This wheel drives a rubber track by pulling on the steel cores inside it. The track's pitch is 53 mm and its cords wrap at a radius of 185.6 mm. Between the cores are pockets 32 mm wide, about 27 mm long at the cords and narrowing to 20 mm at their floor, 17 mm further out. Inward they widen to about 41 mm at the cores' inner faces, 16 mm inside the cords. The wheel mounts on a gear case 212 mm in diameter, against a flange of 264 mm whose face lies 8 mm inboard of the track's middle; nine M12 screws stand on a 240 mm circle. The torque is 3,000 N m in driving and up to 4,700 N m against the brake, in sand and mud. Make 400 a year.

A radius of 185.6 mm and a pitch of 53 mm give 22 teeth. They rub on steel cores in sand, so the wheel is of 42CrMo4, sand-cast with its teeth and hardened on them. Only the bore, the seat and the screw holes need cutting.

The tips are at 394 mm, 5.6 mm short of the pockets' floor. The teeth are 26 mm wide, 3 mm clear on each side, and narrow outwards with flanks at 12° to the tooth's middle so that they leave the pockets freely. Gaps of 13 mm radius round the roots. If one tooth takes the whole 4,700 N m at its tip, bending is about 160 MPa.

The faces lean 2° from a parting in the middle. Both sides are dished inside 300 mm, which leaves a 14 mm web and room for the 264 mm flange. The 212 mm bore centres the wheel, so the nine 13.5 mm holes only clear their screws, and friction under them carries the torque.

The model, in CadQuery:

```python
"""Sprocket."""

import math
import cadquery as cq

LEFT, RIGHT = -1, 1
SIDES = (LEFT, RIGHT)
LEAD = 1  # lead-in chamfer
DRAFT, CAST_R = 2, 6
SPROCKET_TEETH, SPROCKET_TIP_D, SPROCKET_SEAT_D, SPROCKET_GAP_R, SPROCKET_FLANK, SPROCKET_TIP_R = 22, 394, 364, 13, 20, 5
SPROCKET_W, SPROCKET_RIM_D, SPROCKET_WEB = 26, 300, (-8, 6)
SPROCKET_BOLTS, SPROCKET_PCD = 9, 240
CASE_D = 212
TOOTH_STEP = 360 / SPROCKET_TEETH
TOOTH_PHASE = 2 * TOOTH_STEP - 180 / SPROCKET_BOLTS  # the wheel's turn on its gear case; a machine's right-hand wheel goes on one screw further round, which keeps the teeth of both in step
CLEAR = {6: 6.6, 8: 9, 10: 11, 12: 13.5, 16: 17.5}


def polar(r, angle):
    return r * math.cos(math.radians(angle)), r * math.sin(math.radians(angle))


def circle_of(count, d, start=0):
    return [polar(d / 2, start + k * 360 / count) for k in range(count)]


def half_section(points):
    """Radius and height of a turned piece, revolved about z."""
    return cq.Workplane("XZ").polyline(points).close().revolve(360, (0, 0, 0), (0, 1, 0))


def sprocket_teeth(z, inset):
    """The toothed outline at height z, drawn in by the draft; a tooth on +x."""
    seat, gap, tip, nose = SPROCKET_SEAT_D / 2, SPROCKET_GAP_R + inset, SPROCKET_TIP_D / 2 - inset, SPROCKET_TIP_R - inset
    start = cq.Vector(seat, 0) + cq.Vector(polar(gap, 90 + SPROCKET_FLANK))
    way, into = cq.Vector(polar(1, SPROCKET_FLANK)), cq.Vector(polar(1, SPROCKET_FLANK + 90))
    off = start + into * nose
    middle = off + way * (math.sqrt(off.dot(way) ** 2 - off.dot(off) + (tip - nose) ** 2) - off.dot(way))
    end, crest = middle - into * nose, middle.normalized() * tip
    corner = middle + ((end - middle) + (crest - middle)).normalized() * nose

    def at(p, side, k):
        return polar(p.Length, side * math.degrees(math.atan2(p.y, p.x)) + (k + 0.5) * TOOTH_STEP)

    sketch = cq.Workplane("XY", origin=(0, 0, z)).moveTo(*at(crest, -1, 0))
    for k in range(SPROCKET_TEETH):
        sketch = (
            sketch.threePointArc(at(corner, -1, k), at(end, -1, k))
            .lineTo(*at(start, -1, k))
            .threePointArc(at(cq.Vector(seat - gap, 0), 1, k), at(start, 1, k))
            .lineTo(*at(end, 1, k))
            .threePointArc(at(corner, 1, k), at(crest, 1, k))
            .threePointArc(polar(tip, (k + 1) * TOOTH_STEP), at(crest, -1, k + 1))
        )
    return sketch.close().val()


def sprocket_recess(floor, way):
    """The dish on one side of the web."""
    face = way * SPROCKET_W / 2
    dish = half_section([(0, floor), (SPROCKET_RIM_D / 2 - 2 * abs(face - floor) / 3, floor), (SPROCKET_RIM_D / 2, face), (0, face)])
    return dish.edges("<Z" if way == RIGHT else ">Z").fillet(CAST_R / 2)


SPROCKET_HOLES = circle_of(SPROCKET_BOLTS, SPROCKET_PCD, 90 - TOOTH_PHASE)


def sprocket_blank():
    """The toothed and dished wheel before cutting; the casting also needs stock on the seat, which is drawn here at its finished height."""
    inset = SPROCKET_W / 2 * math.tan(math.radians(DRAFT))
    sections = [sprocket_teeth(-SPROCKET_W / 2, inset), sprocket_teeth(0, 0), sprocket_teeth(SPROCKET_W / 2, inset)]
    blank = cq.Workplane(obj=cq.Solid.makeLoft(sections, True))
    for floor, way in zip(SPROCKET_WEB, SIDES):
        blank = blank.cut(sprocket_recess(floor, way))
    return blank


bore = half_section([(0, SPROCKET_WEB[0]), (CASE_D / 2 + LEAD, SPROCKET_WEB[0]), (CASE_D / 2, SPROCKET_WEB[0] + LEAD), (CASE_D / 2, SPROCKET_WEB[1]), (0, SPROCKET_WEB[1])])
holes = cq.Workplane("XY").pushPoints(SPROCKET_HOLES).circle(CLEAR[12] / 2).extrude(SPROCKET_W / 2, both=True)

result = sprocket_blank().cut(bore).cut(holes)
```
